On the lower end of a vertical 3 mm knurled steel shaft, a small gear has to drive the wheel axle of a swivelling robot turret at two thirds of the shaft's speed. From the point where shaft and axle axes cross, the shaft ends 5 mm up, a housing face lies 8.7 mm up, and the axle beneath is 3 mm thick; the acetal crown gear has 18 teeth of module 0.6 and 20 degrees that stand 5.3 to 6.7 mm from the axle, with tips 3.2 and roots 4.6 mm from the shaft's axis. It runs greased at 314 rpm with 15 mN m, must survive 65 mN m at stall, and is made 100,000 times a year.

Two thirds of the speed against 18 teeth means 12 teeth. At stall they carry 65/3.6 = 18 N. I mould the pinion in PA6, which is tough and runs well against the acetal crown gear.

The teeth are shifted outward by 0.3 module. That strengthens their feet, and their tips still clear the crown's roots by 0.2 mm. The pinion is 4.5 long, from 4 to 8.5 mm above the axle's centre, so it covers the whole band of crown teeth and stays 0.2 under the housing.

The bore is blind, 2.98 across and 3.5 deep. The knurl bites into it, and its 1 mm floor stops on the shaft's end, so pressing sets the height without a gauge. About 1.5 mm of wall remains between bore and tooth roots. Teeth and bore leave a simple mould in one direction.

CAD program (CadQuery, mm):

```python
"""Turret pinion, upright as fitted; z = 0 is its lower face, 4 above the point where shaft and axle axes cross."""

import math
import cadquery as cq

SHOULDER_D = 3
PRESS = 0.02
BORE_FLOOR = 1
PRESSURE, SHIFT, BACKLASH = 20, 0.3, 0.1
CROWN_MODULE = 0.6
TURRET_TEETH = 12
PINION_W = 4.5


def polar(r, angle):
    return (r * math.cos(math.radians(angle)), r * math.sin(math.radians(angle)))


def tooth_half_angle(teeth, shift, thinning, r, module):
    """Half the angle that an involute tooth covers at radius r."""
    pitch_r, a = module * teeth / 2, math.radians(PRESSURE)
    b = math.acos(min(pitch_r * math.cos(a) / r, 1))
    return (module * (math.pi / 2 + 2 * shift * math.tan(a)) - thinning) / (2 * pitch_r) + math.tan(a) - a - math.tan(b) + b


def gear_outline(teeth, shift, thinning, module):
    """Involute teeth, the first on +x."""
    pitch_r = module * teeth / 2
    root = pitch_r - module * (1.25 - shift)
    tip = pitch_r + module * (1 + shift)
    foot = pitch_r * math.cos(math.radians(PRESSURE))
    middle = (foot + tip) / 2
    spot = lambda k, side, r: polar(r, 360 * k / teeth + side * math.degrees(tooth_half_angle(teeth, shift, thinning, r, module)))
    outline = cq.Workplane("XY").moveTo(*spot(0, -1, root))
    for k in range(teeth):
        if k > 0:
            outline = outline.lineTo(*spot(k, -1, root))
        outline = (
            outline.lineTo(*spot(k, -1, foot))
            .threePointArc(spot(k, -1, middle), spot(k, -1, tip))
            .lineTo(*spot(k, 1, tip))
            .threePointArc(spot(k, 1, middle), spot(k, 1, foot))
            .lineTo(*spot(k, 1, root))
        )
    return outline.close()


def blind_bore(mouth, floor, d, lead=0.3):
    """A bore on the axis whose floor stops the shaft."""
    return (
        cq.Workplane("XZ")
        .polyline([(0, mouth), (d / 2 + lead, mouth), (d / 2, mouth - lead), (d / 2, floor), (0, floor)])
        .close()
        .revolve(360, (0, 0), (0, 1))
    )


pinion = (
    gear_outline(TURRET_TEETH, SHIFT, BACKLASH / 2, CROWN_MODULE)
    .extrude(PINION_W)
    .cut(blind_bore(PINION_W, BORE_FLOOR, SHOULDER_D - PRESS))
)

result = pinion
```
